- A hand strikes this bar to stop a robotic mower, often at one end. It must sink 4 mm wherever it is hit, and return.
- Datum: ground under the rear axle; x rearward, z up, mm.
- It sits in a well: x 6.2 to 52.8, y ±75.8, rear corners 30.8 radius, floor z 266, rim z 274. Landing pads at z 268 stand at its front and rear edges, y ±36.
- Two fixed guides at (29.5, ±52) reach from z 253 to 283. Their bores are 7.8 × 8.0 at the foot and 8.4 × 11.2 at the top, longer along y. Their lower ends, 14 across, can serve as the upper stop.
- A spring, 17 outside, surrounds each guide on the floor: 4.5 N at 21.3 long, 7.7 N at 17.3.
- It carries two 6 × 3 magnets at (29.5, ±36), lower faces at z 245.7 at rest. The floor has 11.5 holes for them; a trough below ends at z 241.
- Outdoors; 20,000 a year.

The bar is a hollow ASA moulding, about 151 × 46 mm, that nearly fills the well and stands 15.5 mm above its rim, so a hand finds it without looking. ASA keeps its signal colour in sunlight without paint.

Two posts run in the guides. They are 7.4 mm thick at the foot and thicken by 0.55° a side, for the mould and to follow the guides' taper. A blow at the end lands 23 mm outside a post. The guides are wider along y at the top, so the bar can rock there instead of jamming.

The skirt ends at z 272, and the pads at 268 set the 4 mm travel. Each post is cored from below for a screw, whose washer catches the guide's lower end and keeps the bar in. The springs press on the underside of the roof, which is 2.2 mm thick. The magnets sit in posts of their own, which stop 0.5 mm above the trough's floor.

The part in FreeCAD (millimetres):

```python
"""Stop bar."""

import math
import FreeCAD as App
import Part
from FreeCAD import Vector

SIDES = (-1, 1)
DRAFT = 1.5
BIG = (8.6, 3.2, 4.7)  # thread-forming 4.2
MAGNET_D, MAGNET_T, MAGNET_SUNK, MAGNET_POST = 6, 3, 0.2, 8.6
GLUE = 0.1
STOP_OUTLINE = [(7, 75, 3), (52, 75, 30)]
STOP_TOP = 289.5
STOP_WALL = 2.2
STOP_SKIRT_Z = 272
STOP_POST = (29.5, 52)
STOP_POST_D = 7.4
STOP_POST_Z = 253
STOP_MAGNET = (STOP_POST[0], 36, 245.5)  # 23 mT at its Hall sensor, 110 mT when pressed; the mower runs only between 10 and 40


def pairs(spots):
    return [(p[0], s * p[1], *p[2:]) for p in spots for s in SIDES]


def lean(height, angle=DRAFT):
    return height * math.tan(math.radians(angle))


def outline(half, grow=0.0, z=0.0):
    """A whole outline from the front and rear corners (x, y, radius) of its +y half, moved outward by grow, at height z."""
    (x0, y, r0), (x1, _, r1) = half
    x0, x1, y = x0 - grow, x1 + grow, y + grow
    r0, r1 = r0 + grow, r1 + grow
    k = 1 - math.sqrt(0.5)
    p = [Vector(u, v, z) for u, v in [
        (x0 + r0, -y), (x1 - r1, -y),
        (x1 - k * r1, -y + k * r1),
        (x1, -y + r1), (x1, y - r1),
        (x1 - k * r1, y - k * r1),
        (x1 - r1, y), (x0 + r0, y),
        (x0 + k * r0, y - k * r0),
        (x0, y - r0), (x0, -y + r0),
        (x0 + k * r0, -y + k * r0),
    ]]
    edges = []
    for i in range(0, 12, 3):
        edges.append(Part.LineSegment(p[i], p[i + 1]).toShape())
        edges.append(Part.Arc(p[i + 1], p[i + 2], p[(i + 3) % 12]).toShape())
    return Part.Wire(edges)


def prism(half, z0, z1, draft=0.0, grow=0.0):
    """The outline carried from z0 to z1; it narrows on its way by the draft."""
    return Part.makeLoft([outline(half, grow, z0), outline(half, grow - lean(z1 - z0, draft), z1)], True, True)


def peg(at, length, d, draft):
    """A round of diameter d at at, that widens by the draft on its way up."""
    return Part.makeCone(d / 2, d / 2 + lean(length, draft), length, at)


def pilot(at, depth, d):
    """A cored hole with a lead-in at its mouth."""
    mouth = Part.makeCone(d / 2 + 0.4, d / 2, 0.5, at)
    core = Part.makeCone(d / 2, d / 2 - lean(depth, 0.5), depth - 0.5, at + Vector(0, 0, 0.5))
    return mouth.fuse(core)


def magnet_hole(at, depth):
    """A seat for a magnet at the mouth of a cored post; the rim takes the knocks."""
    r, seat = (MAGNET_D + GLUE) / 2, MAGNET_T + MAGNET_SUNK
    pocket = Part.makeCylinder(r, seat, at)
    core = Part.makeCone(r - 0.6, r - 0.6 - lean(depth, 0.55), depth - seat, at + Vector(0, 0, seat))
    return pocket.fuse(core)


bar = prism(STOP_OUTLINE, STOP_SKIRT_Z, STOP_TOP, DRAFT, 0.3)
bar = bar.makeChamfer(1.4, [e for e in bar.Edges if e.CenterOfMass.z > STOP_TOP - 0.01])
bar = bar.cut(prism(STOP_OUTLINE, STOP_SKIRT_Z, STOP_TOP - STOP_WALL, DRAFT, 0.3 - STOP_WALL))
for x, y in pairs([STOP_POST]):
    at = Vector(x, y, STOP_POST_Z)
    bar = bar.fuse(peg(at, STOP_TOP - 1 - at.z, STOP_POST_D, 0.55)).removeSplitter()
    bar = bar.cut(pilot(at, STOP_TOP - STOP_WALL - at.z, BIG[1]))
for spot in pairs([STOP_MAGNET]):
    at = Vector(*spot)
    bar = bar.fuse(peg(at, STOP_TOP - 1 - at.z, MAGNET_POST, 0.55)).removeSplitter()
    bar = bar.cut(magnet_hole(at, STOP_TOP - STOP_WALL - at.z))

result = bar.removeSplitter()
Part.show(result)
```
